- Keeps rotor vibration out of a quadcopter's flight board, and also holds the board on.
- Two are stacked at each of four points, on a 45 mm square, between the frame and the flight board.
- At each point a screw head stands up from both boards, 5.6 mm across and 2.4 mm high. At least 2.5 mm must stay free between the heads.
- The flight board's corners are cut, which limits the part to about 15.5 mm across.
- On the frame's face, two solder beads 2.6 mm across lie 8.37 mm from the middle of each point. They limit the part there to 14.1 mm across.
- The floating group weighs 47 g.
- Rotors turn at 135 Hz in hover and 210 Hz at full speed. Less than a third of the hover vibration may pass.
- 24,000 a year.

The mount must be soft enough for the group to float well below 135 Hz. Soft foam with adhesive on both faces does that and needs no fastener.

Each ring is 14 mm across with a 6 mm hole, so it clears the screw heads and stays inside the cut corners. It misses the solder beads by less than 0.1 mm; where it touches one, the soft foam gives. Four rings side by side give 503 mm². Each is 4 mm thick, so two make 8 mm.

With a foam modulus of about 0.1 MPa the stiffness is 0.1 × 503/8 = 6.3 N/mm, and 47 g on it floats at 58 Hz. Under a quarter of the hover vibration should pass; the foam's real stiffness has to be tested. The heads keep 3.2 mm between them and act as stops in a crash. Hole and rim are cut in one stroke.

The part in build123d (millimetres):

```python
"""Damping ring. Soft foam, adhesive on both faces.

Flight board, plate and satellite receiver, 47 g, float on 500 mm2 of it at 0.1 MPa: 6.3 N/mm and 58 Hz. That passes under a quarter of the
rotors' 135 Hz in hover and a twelfth of their 210 Hz at full speed. In a crash the screws' heads meet inside it after 3.2 mm."""

from build123d import *

RING_D = 14
RING_HOLE_D = 6
RING_T = 4
outside = RING_D
bore = RING_HOLE_D
height = RING_T
z = 0.0

with BuildPart() as tube:
    with BuildSketch(Plane.XY.offset(z)):
        Circle(outside / 2)
        Circle(bore / 2, mode=Mode.SUBTRACT)
    extrude(amount=height)

result = tube.part
```
